Lower half of a two-arm clamp's flat housing; 400 a year. Datum: joint face; arm pivots at x = 0, y = ±52.5; cylinder at x = 130. Depths run down from the joint.
- Pivots: 32 mm drawn-cup bearings, 9.6 to 23.6 deep, 4 kN outward each; 35 x 1 thrust discs above.
- Linkage: x −44 to 40, 8.8 deep, 16 mm rod behind; the switch flag on it reaches y = 13.8, 7.5 deep, back to x = 107.5. Rollers, 22 mm, at y = ±19, x −33 to 29, 18.9 deep.
- Upper half: M8 at (−25.5, ±42.5), (117, 25), (117, −66.5); 6 mm dowels at (−36, 37), (100, −66.5).
- Cylinder: M6 at y = ±44, 21 deep; dowel at y = 34, 19 deep.
- Side brackets, y = ±74.5, 15 deep: M8 at x = 47.5, 79.5; 8 H7 at 63.5.
- Face bracket: M10 at (55, 25), (100, −25); 10 H7 at (55, −25), (100, 25); 12 mm key at x = 77.5.
- Track plates back on y = ±34, stop plates on ±70.1.
- Sensor cassette: flange on y = 59, x 96 to 129.5. Its rail: from the rear at y = 60 to 71, then 45 inward; x 40 to 111.2, 5 deep.

Every interface needs a machined seat, and 400 a year is few for a casting tool, so the shell is milled from 6061-T6 plate and anodised. The linkage room is 9 mm deep, with two roller grooves down to 19.1 mm. The outside steps from 22 mm at the nose to 23.5 mm and then 25.5 mm at the cylinder. That leaves 2.9 mm of floor under the grooves in the nose.

The bearing bores are 31.96 mm, a press fit for drawn cups. About 12 mm of seat carries 4 kN at roughly 10 MPa. A 35.2 mm recess on the joint side centres each thrust disc. Track and stop plates have their own pockets, whose back walls take the load instead of the screws. Pocket corners have radii of 3 mm or more for the cutters. The holes for the 6 mm dowels are reamed to 5.98 mm here, so the pins stay in this half.

CAD program (build123d, mm):

```python
"""Lower shell."""

import math
from build123d import *

G_QUARTER = 13.157  # G1/4, ISO 228
THREADS = {3: (0.5, 2.5), 5: (0.8, 4.2), 6: (1, 5), 8: (1.25, 6.8), 10: (1.5, 8.5), G_QUARTER: (1.337, 11.8)}
CLEAR = {3: 3.4, 6: 6.6, 8: 9, 10: 10.2}
POINT = math.tan(math.radians(20))  # of a 140 degree drill
LEAD, DOWEL_LEAD = 0.5, 0.3  # lead-ins of bores and threads, and of reamed holes
REAM_STOCK, REAM_RUN = 0.2, 1  # a reamed hole is drilled this much smaller and deeper
SHAFT_Y = 52.5
CRANK_R = 28
FORK_PIN_Y = 19
OVER_CENTRE = 1
LINK_L = SHAFT_Y - FORK_PIN_Y
FORK_X = CRANK_R + OVER_CENTRE
OPEN_X = -math.sqrt(LINK_L**2 - (LINK_L - CRANK_R) ** 2)
STROKE = FORK_X - OPEN_X
NOSE_X, NOSE_Y, NOSE_R = -48, 36, 15
HALF_W, END_X = 79.5, 130
NOSE_T, BODY_T, BAND_T, BAND_X = 22, 23.5, 25.5, 115
NOTCH_X, NOTCH_Y = 96, 59  # seat of the cassette
RECESS_X, RECESS_L, RECESS_Y = 36.5, 55, 74.5
FACE_DOWEL_X, FACE_PITCH, FACE_Z, FACE_DOWEL_D = 63.5, 32, 15, 8
FACE_THREAD_X = (FACE_DOWEL_X - FACE_PITCH / 2, FACE_DOWEL_X + FACE_PITCH / 2)
SIDE_X, SIDE_Y, SIDE_DOWEL_D, MOUNT_DEPTH = (55, 100), 25, 10, 12
KEY_X, KEY_W, KEY_DEPTH = 71.5, 12, 3.3
SHELL_SCREWS = [(-25.5, 42.5), (-25.5, -42.5), (117, 25), (117, -66.5)]
SHELL_THREAD = 14
TIE_THREAD = 11
DOWEL_DEPTH = 8.5
DOWEL_PRESS, DOWEL_SLIP = 5.98, 6.03  # reamed holes that keep a dowel, and that slide over it
JOINT_DOWEL = {-1: DOWEL_PRESS, 1: DOWEL_SLIP}  # in the lower and the upper shell
THROUGH_DOWEL = (100, -66.5)
BLIND_DOWEL = (-36, 37)
HEAD_DOWEL_Y, HEAD_DOWEL_Z = 34, 19
FLOOR_Z, ROOM_X, ROOM_Y, ROOM_R = 9, (-45.8, 41), 30.5, 10  # room of the linkage
HUB_ROOM_R, LINK_ROOM_X, CRANK_ROOM_Y = 18.5, (-30, -15), 64
ROD_WAY_X, ROD_WAY_Y, ROD_GAP_Y, CORNER_R = 122, 16, 9.5, 6
GROOVE_W, GROOVE_Z, GROOVE_RUN = 22.2, 19.1, (1.5, 0.7)  # roller grooves, and their spare length at open and closed
TRACK_X, TRACK_Y, TRACK_Z, TRACK_L, TRACK_W = 21, FORK_PIN_Y + 11, FLOOR_Z + 0.1, 34, 13  # track plates
TRACK_T = 4
TRACK_FOOT = 10
TRACK_R = 3
TRACK_PLAY = 0.1
TRACK_SCREW_AT = 8.5
TRACK_THREAD = 5
TRACK_RELIEF = 0.3  # behind the foot: a plate is screwed down with its back against the pocket's wall, and bears only there
SLOT_Z, SLOT_Y, SLOT_X, SLOT_R = 5.5, 71.3, (38, 111.3), 3.5  # slot of the cassette
LEAD_ROOM_X, LEAD_ROOM_Y, RELIEF_Y = 116, 34, -56
STOP_Z, STOP_SEAT_Y, STOP_BORE_D, STOP_WAIST = 5.5, 73.5, 11, 5  # side screws; their counterbores run into each other
STOP_L, STOP_T, STOP_H, STOP_POCKET_R = 20, 7, 10, 3  # stop plates
STOP_GAP = 0.1  # to the closed crank: more than the ground sizes from fork to plate scatter, so dead centre is always free
TIE_Y = 44
TIE_Z = 21
CRANK_W = 21
DISC_SEAT_D = 35.2
DISC_SEAT_Z = 9.5
BEARING_SEAT = 31.96  # 32 R6, for a drawn cup in light alloy
STOP_Y = SHAFT_Y + CRANK_W / 2 + STOP_GAP


def facing(way, *points):
    """Places for holes that enter faces which look this way."""
    return Locations(*[Plane(p, z_dir=way).location for p in points])


def sink(*steps):
    """Cuts a hole of (diameter, depth) steps at each current place."""
    corners = [(0, 0, 0), *[(d / 2, 0, -depth) for d, depth in steps]]
    if steps[-1][0]:
        corners.append((0, 0, -steps[-1][1]))
    add(Solid.revolve(Face(Wire.make_polygon(corners)), 360, Axis.Z), mode=Mode.SUBTRACT)


def mouth(d, lead=LEAD):
    return (d + 2 * lead, 0), (d, lead)


def tip(d, depth):
    return (d, depth), (0, depth + POINT * d / 2)


def tap_drill_depth(d, depth):
    return depth + 2 * THREADS[d][0]


def tapped(d, depth, drilled=None):
    core = THREADS[d][1]
    sink(*mouth(d), (d, depth), (core, depth), *tip(core, drilled or tap_drill_depth(d, depth)))


def reamer_pilot(d):
    return round(d - REAM_STOCK, 1)


def reamed(d, depth):
    sink(*mouth(d, DOWEL_LEAD), (d, depth), (reamer_pilot(d), depth), *tip(reamer_pilot(d), depth + REAM_RUN))


def span(x0, x1, y0, y1, r=0, mode=Mode.ADD):
    """A rectangle between limits, in the current sketch."""
    with Locations(((x0 + x1) / 2, (y0 + y1) / 2)):
        size = abs(x1 - x0), abs(y1 - y0)
        RectangleRounded(*size, r, mode=mode) if r else Rectangle(*size, mode=mode)


def outline(*corners, mode=Mode.ADD):
    """A polygon in the current sketch; a third number rounds that corner."""
    face = Face(Wire.make_polygon([c[:2] for c in corners]))
    for x, y, r in (c for c in corners if len(c) > 2):
        face = face.fillet_2d(r, [face.vertices().sort_by_distance((x, y, 0))[0]])
    add(face if face.normal_at().Z > 0 else -face, mode=mode)


def mirrored(corners):
    """The corners, and back along their image in the first axis."""
    return [*corners, *[(c[0], -c[1], *c[2:]) for c in reversed(corners)]]


def shell_outline():
    cheek_x, recess_end = NOSE_X + HALF_W - NOSE_Y, RECESS_X + RECESS_L
    with BuildSketch() as plan:
        outline(*mirrored([(NOSE_X, NOSE_Y, NOSE_R), (cheek_x, HALF_W, NOSE_R), (END_X, HALF_W)]))
        for side in (1, -1):
            span(RECESS_X, recess_end, side * RECESS_Y, side * HALF_W, mode=Mode.SUBTRACT)
        span(NOTCH_X, END_X, NOTCH_Y, HALF_W, mode=Mode.SUBTRACT)
    return plan.sketch


def linkage_room():
    hub_y = SHAFT_Y - math.sqrt(HUB_ROOM_R**2 - LINK_ROOM_X[1] ** 2)
    with BuildSketch() as room:
        outline(*mirrored([(ROOM_X[0], ROOM_Y, ROOM_R), (LINK_ROOM_X[0], ROOM_Y), (LINK_ROOM_X[1], hub_y), (0, CRANK_ROOM_Y), (ROOM_X[1], CRANK_ROOM_Y, CORNER_R),
                           (ROOM_X[1], ROD_WAY_Y), (ROD_WAY_X, ROD_WAY_Y, CORNER_R), (ROD_WAY_X, ROD_GAP_Y), (END_X + 2 * CORNER_R, ROD_GAP_Y)]))
        with Locations((0, SHAFT_Y), (0, -SHAFT_Y)):
            Circle(HUB_ROOM_R)
    return room.sketch


def cassette_slot():
    """The slot for the cassette's rail on the +y side, and a relief of the same depth on the -y side."""
    with BuildSketch() as slot:
        outline((SLOT_X[0], SLOT_Y, SLOT_R), (LEAD_ROOM_X, SLOT_Y, SLOT_R), (LEAD_ROOM_X, LEAD_ROOM_Y, SLOT_R), (SLOT_X[1], LEAD_ROOM_Y),
                (SLOT_X[1], RELIEF_Y, CORNER_R), (CRANK_R, RELIEF_Y), (CRANK_R, SHAFT_Y), (SLOT_X[0], SHAFT_Y))
    return slot.sketch


def roller_grooves():
    with BuildSketch() as grooves:
        with Locations(*[((OPEN_X - GROOVE_RUN[0] + FORK_X + GROOVE_RUN[1]) / 2, side * FORK_PIN_Y) for side in (1, -1)]):
            SlotCenterToCenter(STROKE + sum(GROOVE_RUN), GROOVE_W)
    return grooves.sketch


def track_back(half, foot, relief=0):
    """Corners along the back of a track plate or its pocket; foot is the half width of the foot, if that is drawn."""
    return [(TRACK_T, half, TRACK_R), *[(depth, foot, TRACK_R) for depth in (TRACK_T, TRACK_W + relief) if foot]]


def track_pockets(foot):
    """Pockets that open into the roller grooves, with or without the room of the foot."""
    half = TRACK_L / 2
    with BuildSketch() as pockets:
        with Locations(*[Location((TRACK_X, side * TRACK_Y), side * 90) for side in (1, -1)]):
            outline(*mirrored([(-2 * TRACK_R, half, TRACK_R), *track_back(half, foot * (TRACK_FOOT / 2 + TRACK_PLAY), TRACK_RELIEF)]))
    return pockets.sketch


def stop_pockets():
    half = STOP_L / 2 + STOP_POCKET_R
    with BuildSketch() as pockets:
        for side in (1, -1):
            span(CRANK_R - half, CRANK_R + half, side * (STOP_Y - STOP_POCKET_R), side * (STOP_Y + STOP_T), STOP_POCKET_R)
    return pockets.sketch


def lateral_holes(level):
    """Threads and dowel holes of a wide face; seen from outside, both faces are alike."""
    return [(SIDE_X[0], -level * SIDE_Y), (SIDE_X[1], level * SIDE_Y)], [(SIDE_X[0], level * SIDE_Y), (SIDE_X[1], -level * SIDE_Y)]


def shell(level):
    """What both shells share; level is 1 for the upper and -1 for the lower one."""
    out, inward, seat = (0, 0, level), (0, 0, -level), HALF_W - STOP_SEAT_Y
    with BuildPart() as body:
        extrude(shell_outline(), level * BAND_T, dir=(0, 0, 1))
        for x0, x1, top in ((NOSE_X, RECESS_X, NOSE_T), (RECESS_X, BAND_X, BODY_T), (KEY_X, KEY_X + KEY_W, BODY_T - KEY_DEPTH)):
            with BuildSketch(Plane.XY.offset(level * top)):
                span(x0, x1, -HALF_W, HALF_W)
            extrude(amount=level * BAND_T, mode=Mode.SUBTRACT)
        for room, depth in ((linkage_room(), FLOOR_Z), (cassette_slot(), SLOT_Z), (roller_grooves(), GROOVE_Z), (stop_pockets(), STOP_Z + STOP_H / 2),
                            (track_pockets(foot=True), TRACK_Z + TRACK_T), (track_pockets(foot=False), GROOVE_Z)):
            extrude(room, level * depth, dir=(0, 0, 1), mode=Mode.SUBTRACT)
        with facing(out, *[(0, side * SHAFT_Y, level * NOSE_T) for side in (1, -1)]):
            sink(*mouth(BEARING_SEAT), (BEARING_SEAT, NOSE_T - DISC_SEAT_Z), (DISC_SEAT_D, NOSE_T - DISC_SEAT_Z), (DISC_SEAT_D, NOSE_T))
        with facing(inward, (*THROUGH_DOWEL, 0)):
            sink(*mouth(JOINT_DOWEL[level], DOWEL_LEAD), (JOINT_DOWEL[level], BODY_T))
        with facing(inward, (*BLIND_DOWEL, 0)):
            reamed(JOINT_DOWEL[level], DOWEL_DEPTH)
        with facing(inward, *[(TRACK_X, side * (TRACK_Y + TRACK_SCREW_AT), level * (TRACK_Z + TRACK_T)) for side in (1, -1)]):
            tapped(3, TRACK_THREAD)
        threads, dowels = lateral_holes(level)
        with facing(out, *[(*at, level * BODY_T) for at in threads]):
            tapped(10, MOUNT_DEPTH)
        with facing(out, *[(*at, level * BODY_T) for at in dowels]):
            reamed(SIDE_DOWEL_D, MOUNT_DEPTH)
        for side in (1, -1):
            with facing((0, side, 0), *[(x, side * RECESS_Y, level * FACE_Z) for x in FACE_THREAD_X]):
                tapped(8, MOUNT_DEPTH)
            with facing((0, side, 0), (FACE_DOWEL_X, side * RECESS_Y, level * FACE_Z)):
                reamed(FACE_DOWEL_D, MOUNT_DEPTH)
            with Locations((CRANK_R, side * HALF_W, 0)):
                Box(STOP_WAIST, 2 * seat, STOP_Z, mode=Mode.SUBTRACT)
            with facing((0, side, 0), (CRANK_R, side * HALF_W, level * STOP_Z)):
                sink((STOP_BORE_D, 0), (STOP_BORE_D, seat), (CLEAR[6], seat), (CLEAR[6], HALF_W - STOP_Y))
        with facing((1, 0, 0), *[(END_X, side * TIE_Y, level * TIE_Z) for side in (1, -1)]):
            tapped(6, TIE_THREAD)
        with facing((1, 0, 0), (END_X, -level * HEAD_DOWEL_Y, level * HEAD_DOWEL_Z)):
            reamed(DOWEL_PRESS, DOWEL_DEPTH)
    return body.part


with BuildPart() as lower:
    add(shell(-1))
    with facing((0, 0, 1), *[(*at, 0) for at in SHELL_SCREWS]):
        tapped(8, SHELL_THREAD)

result = lower.part
```
